A robot arm turns on a reducer in the top of its cast base. This part closes the base and carries that reducer. Heights are from the base's rim, on the turning axis.
- Base: bore 176, outside about 227 at the rim, eight M8 threads on 194, the first 22.5° from x.
- Round this part, a sponge ring that closes the gap to the arm's plinth fits on 238, from +17 to +25.
- Reducer: flange 147 seated at +14, body 115 hanging through, twelve M5 on 132. An O-ring of 2 mm cord seals under its flange.
- Below, a motor plate hangs on four M6 screws at (−55, ±55) and (20, ±75), from a face at −3.
- Above, the column's foot turns at +28. A rubber lip on it rubs at +26.5, on a radius of about 107.
- Tilting moment 1,150 N m (estimate), drive torque 395 N m.
- Spilt drinks must run away from the lip.
- Quantity: 60 a year.

All but the screw holes is round and shares one axis, so I turn it from 6061-T6 and drill it from both sides. A 3 mm spigot centres it in the base.

At 1,150 N m the most loaded of eight screws on a 194 mm circle pulls 4 × 1,150 / (8 × 0.194) = 3.0 kN, which an M8 holds easily. The flange is 25 mm thick at its edge, enough to sink the screw heads.

Sealing settles the top. The screw pockets end at radius 104.5, and the lip rubs at about 107, outside them, so liquid can't reach the screws. The land is flat to radius 109 and then falls 1.5 mm to the rim, so that spills run outward. It is anodised, because a rubber lip with sugar under it would wear bare aluminium. A step 1.5 mm deep under the reducer's flange squeezes the 2 mm O-ring. The twelve M5 threads lie outside that ring and run right through, so their screws go in with threadlocker, which seals them too.

The model, in FreeCAD:

```python
"""Base deck. Heights run from the underside of the base's foot; the base's rim is at 190."""

import math
import FreeCAD as App
import Part
from FreeCAD import Vector

PITCH = {3: 0.5, 4: 0.7, 5: 0.8, 6: 1, 8: 1.25, 10: 1.5, 12: 1, 16: 1.5}  # fine from M12 on, for sockets
TAP_DRILL = {3: 2.5, 4: 3.3, 5: 4.2, 6: 5, 8: 6.8, 10: 8.5, 12: 11, 16: 14.5}
CLEAR = {3: 3.4, 4: 4.5, 5: 5.5, 6: 6.6, 8: 9, 10: 11}
HEAD_ROOM = {3: 6.5, 4: 8, 5: 10, 6: 11, 8: 15}
LEAD_IN = 0.5
SPIGOT_PLAY = 0.14
R1 = {"od": 147, "pcd": 132, "n": 12, "m": 5, "body": 115}  # high-torque hollow unit 32
BASE_R = 119
BASE_RIM = 190
BASE_MOUTH = 176
DECK_TOP, DECK_SEAT, DECK_PCD = 215, 204, 194
DECK_LAND, V_RING = 216.5, (202, 218, 8)  # the deck falls outward from the land that the V-ring wipes; the ring's seat, its groove's outside, its fitted width
DECK_GLAND = (2.7, 1.5)
PILLARS = ((-55, 55), (-55, -55), (20, 75), (20, -75))
Z = Vector(0, 0, 1)


def polar(r, angle):
    return r * math.cos(math.radians(angle)), r * math.sin(math.radians(angle))


def circle(z, pcd, count, start=0):
    return [Vector(*polar(pcd / 2, start + 360 * k / count), z) for k in range(count)]


def lathe_line(steps, edge):
    """The (radius, z) line of steps (diameter, from, to). Corners that stand out are chamfered: edge > 0 outside, < 0 in a bore."""
    line = []
    for k, (d, z0, z1) in enumerate(steps):
        for z, way, other in ((z0, 1, k - 1), (z1, -1, k + 1)):
            free = not 0 <= other < len(steps) or (d - steps[other][0]) / edge > 2.5
            line += [(d / 2 - edge, z), (d / 2, z + way * abs(edge))][::way] if free else [(d / 2, z)]
    return line


def spun(points):
    corners = [Vector(r, 0, z) for r, z in points]
    return Part.Face(Part.makePolygon(corners + corners[:1])).revolve(Vector(0, 0, 0), Z, 360)


def tap(places, m, depth, blind=True, way=-Z):
    """Tapped holes; under a blind one the tap drill goes three pitches further."""
    holes = [Part.makeCylinder(m / 2, depth, place, way) for place in places]
    if blind:
        floor = depth + 3 * PITCH[m]
        holes += [Part.makeCylinder(TAP_DRILL[m] / 2, floor, place, way) for place in places]
    return holes


def counterbore(places, m, grip, above=30):
    """Clearance holes for cap screws whose heads bear at the places."""
    heads = [Part.makeCylinder(HEAD_ROOM[m] / 2, above, place, Z) for place in places]
    shanks = [Part.makeCylinder(CLEAR[m] / 2, grip + 1 + above, place - Z * (grip + 1), Z) for place in places]
    return heads + shanks


FLANGE_BOLTS = circle(DECK_SEAT, R1["pcd"], R1["n"])
DECK_BOLTS = circle(BASE_RIM + 15, DECK_PCD, 8, 22.5)
GLAND_FLOOR = DECK_SEAT - DECK_GLAND[1]
DECK_OUTSIDE = ((BASE_MOUTH - SPIGOT_PLAY, BASE_RIM - 3, BASE_RIM), (2 * BASE_R, BASE_RIM, DECK_TOP))
DECK_INSIDE = ((R1["body"], BASE_RIM - 3, GLAND_FLOOR), (R1["body"] + 2 * DECK_GLAND[0], GLAND_FLOOR, DECK_SEAT),
               (R1["od"] + 2, DECK_SEAT, DECK_LAND))
DECK_LINE = lathe_line(DECK_OUTSIDE, LEAD_IN)[:-2] + [(BASE_R, DECK_TOP), (V_RING[1] / 2, DECK_LAND)]

deck = spun(DECK_LINE + lathe_line(DECK_INSIDE, -LEAD_IN)[::-1])
deck = deck.cut(counterbore(DECK_BOLTS, 8, 15))
deck = deck.cut(tap(FLANGE_BOLTS, R1["m"], 18, blind=False))
deck = deck.cut(tap([Vector(x, y, BASE_RIM - 3) for x, y in PILLARS], 6, 12.5, way=Z))

result = deck
Part.show(result)
```
